A welding torch hangs from a bracket on a robot's tool flange. This part centres the bracket on the flange, so that a refitted torch returns to its place, and it must not let welding current across.

Each recess's depth is from its own piece's face, and its mouth has a 0.5 mm chamfer:
- flange recess, in steel: 25 H7, 10 mm deep, with screw heads 4 mm high on its floor;
- between flange and bracket: an insulating disc 1.5 mm thick, with a 25.4 mm hole;
- bracket recess, in aluminium: 25 H7, 3 mm deep.

Other screws clamp the joint and carry the weight, and a ceramic dowel through the disc, 20 mm off the centre, keeps the bracket from turning. The welding wire's tip is about 80 mm off the centre, on the dowel's side. It is put in and taken out by hand, at 0 to 45 °C. Production is 400 robots a year, one each.

It has to be an insulator that holds a size. I make it of glass epoxy, turned from 12 mm sheet with its layers square to the spigot's axis. Acetal rod machines more cleanly and takes up little water, but it grows too much with heat, as the diameter shows.

The diameter is 24.96 mm, with a tolerance of +0.02/0. In a 25 H7 recess that gives 0.02 to 0.06 mm of play at 20 °C, which goes in by hand. At 45 °C acetal has grown by about 0.06 mm more than steel: even at 24.96 mm, with 0.04 mm of play in the tightest recess, an acetal spigot is then 0.02 mm too big, and it jams where it should come out by hand. A thinner one in acetal would come out, but centre too loosely. At 24.90 mm, +0/−0.04, it has 0.04 mm of play in that recess at 45 °C, but at 0 °C the bracket can sit about 0.2 mm off the flange's centre. The bracket turns about the dowel, and the wire's tip is three times as far from the dowel as the centre is, so the tip goes 0.6 mm off and a refit can move it by up to 1.2 mm. Arc welding usually bears half the wire's diameter, 0.5 mm with a 1 mm wire.

Glass epoxy grows nearly as steel does along its layers. From 0 to 45 °C the play in either recess stays within 0.01 mm of what it is at 20 °C, so at least 0.01 mm is always left. The bracket then sits at most 0.07 mm off the centre, and a refit moves the wire's tip by up to 0.4 mm, besides the dowel's own small play. Whether it comes out by hand when hot is still to be tested.

For the length, the room is 6 mm in the flange above the screw heads, 1.5 mm through the disc and 3 mm in the bracket, or 10.5 mm together. I make it 10 mm. It can then never hold the clamped faces apart, and wherever it settles it enters the flange by at least 5.5 mm and the bracket by at least 2.5. Less the chamfers on the spigot and the recesses, at least 4.5 and 1.5 mm of that are at full diameter and do the centring.

Both ends have 0.5 mm chamfers to find the recesses. It is solid, as a bore would serve nothing, and both ends are alike, so it fits either way round.

The model, in FreeCAD:

```python
"""Insulating spigot: its axis is z, and z = 0 is one of its ends."""

import FreeCAD as App
import Part
from FreeCAD import Vector

LEAD_IN = 0.5
SLIP = 0.04  # play of a pilot on its diameter, taken off the shaft

FLANGE_RECESS = 25
SPIGOT_LENGTH = 10
SPIGOT_OUTER = FLANGE_RECESS - SLIP  # glass epoxy, its layers square to z; diameter +0.02/0

spigot = Part.makeCylinder(SPIGOT_OUTER / 2, SPIGOT_LENGTH, Vector(0, 0, 0), Vector(0, 0, 1))
rims = [e for e in spigot.Edges if isinstance(e.Curve, Part.Circle)]
spigot = spigot.makeChamfer(LEAD_IN, rims)

result = spigot
Part.show(result)
```
